When the blade beam of a hand shear reaches the top, something must catch it without any action by the operator, hold up to 4,700 N, and let go only when lifted by hand. It turns on a shoulder screw of 16 mm diameter and 10 length; from that pivot, a round link eye of 34 mm rises vertically on the centre line until its own centre is 67 below, and a fixed 8 mm pin stands 40 to the rear at pivot height to limit the swing. The hand comes from behind the raised lever, which crosses outside the hook as far as 70 mm behind the pivot; 300 are needed a year, for dusty workshops.

Gravity can do the catching. The hook is one 8 mm plate of S355, cut by laser, with a reamed pivot. A tail reaching 200 mm to the rear swings the nose in under the eye, and also gives the hand its grip, well behind the lever.

Below the nose a ramp leans 30° from the vertical. Its toe stands 19 mm behind the centre line, outside the eye's 17 mm radius, so the rising eye always pushes the hook aside. The seat lies 2 mm under the raised eye and directly below the pivot, and the nose reaches 5 mm past centre. Load therefore holds the hook in.

A 22 mm window round the fixed pin allows 20° of swing; the eye needs about 15° to pass. The neck beside the throat is 42 mm wide. It carries 4,700 / 336 in tension plus 4,700 x 39 / 2,352 in bending, 92 N/mm2 together.

The part in CadQuery (millimetres):

```python
"""Lock hook. Hangs from the origin. The rising wrist eye pushes its ramp aside, and the weight of its tail swings the nose back under the eye."""

from math import asin, cos, degrees, radians, sin, sqrt, tan
import cadquery as cq

SHAFT_Z = 690
EDGE = 1
NOSE = 3  # from the seat down to the top of the ramp, which leaves the nose blunt
LOCK_Z = 1020
LOCK_LUG_W = 36
LOCK_PIVOT_D = 16
LOCK_PIN_Y = 40
LOCK_PIN_D = 8
HOOK_T, HOOK_BACK, HOOK_WINDOW, HOOK_R = 8, 60, 22, 10
HOOK_PLAY, HOOK_DROP = 1, 2  # beside the eye, and under it with the lever on its upper stop
HOOK_NOSE, HOOK_RAMP, HOOK_RAMP_H = 5, 30, 42  # the nose reaches past the eye's centre, so that the load holds it in
HOOK_TAIL_L, HOOK_TAIL_W, HOOK_TAIL_DROP = 200, 22, 95  # it ends behind the lever's sweep
HOOK_SWING = 4 * degrees(asin((HOOK_WINDOW - LOCK_PIN_D) / 4 / LOCK_PIN_Y))
THROW = 72
CRANK_ANGLE, SWING = 28, 110  # ahead of bottom dead centre, and the lever's travel from there
LINK_L = 215
EYE_D = 34


def wrist_height(angle):
    """Height of the wrist pins with the cranks so many degrees ahead of bottom dead centre."""
    return SHAFT_Z - THROW * cos(radians(angle)) + sqrt(LINK_L**2 - (THROW * sin(radians(angle))) ** 2)


WRIST_Z = wrist_height(CRANK_ANGLE)
STROKE = wrist_height(CRANK_ANGLE + SWING) - WRIST_Z

hub, throat = LOCK_LUG_W / 2, EYE_D / 2 + HOOK_PLAY
seat = WRIST_Z + STROKE - LOCK_Z - EYE_D / 2 - HOOK_DROP
toe_y, toe_z = HOOK_RAMP_H * tan(radians(HOOK_RAMP)) - HOOK_NOSE, seat - NOSE - HOOK_RAMP_H
low, high = -HOOK_TAIL_DROP, HOOK_TAIL_W - HOOK_TAIL_DROP

hook = (
    cq.Workplane("YZ")
    .moveTo(0, hub)
    .threePointArc((-hub, 0), (0, -hub))
    .tangentArcPoint((throat, -hub - throat), relative=False)
    .lineTo(throat, seat + throat)
    .threePointArc((0, seat), (-HOOK_NOSE, seat + throat - sqrt(throat**2 - HOOK_NOSE**2)))
    .lineTo(-HOOK_NOSE, seat - NOSE)
    .lineTo(toe_y, toe_z)
    .lineTo(toe_y + HOOK_R, toe_z)
    .lineTo(HOOK_BACK, low)
    .lineTo(HOOK_TAIL_L, low)
    .lineTo(HOOK_TAIL_L, high)
    .lineTo(HOOK_BACK, high)
    .lineTo(HOOK_BACK, hub)
    .close()
    .extrude(HOOK_T / 2, both=True)
    .edges("|X")
    .filter(lambda e: e.Center().y > toe_y + EDGE)
    .fillet(HOOK_R)
)

window_angle = radians(-HOOK_SWING / 2)
holes = (
    cq.Workplane("YZ")
    .circle(LOCK_PIVOT_D / 2)
    .moveTo(LOCK_PIN_Y * cos(window_angle), LOCK_PIN_Y * sin(window_angle))
    .circle(HOOK_WINDOW / 2)
    .extrude(HOOK_T, both=True)
)

result = hook.cut(holes)
```
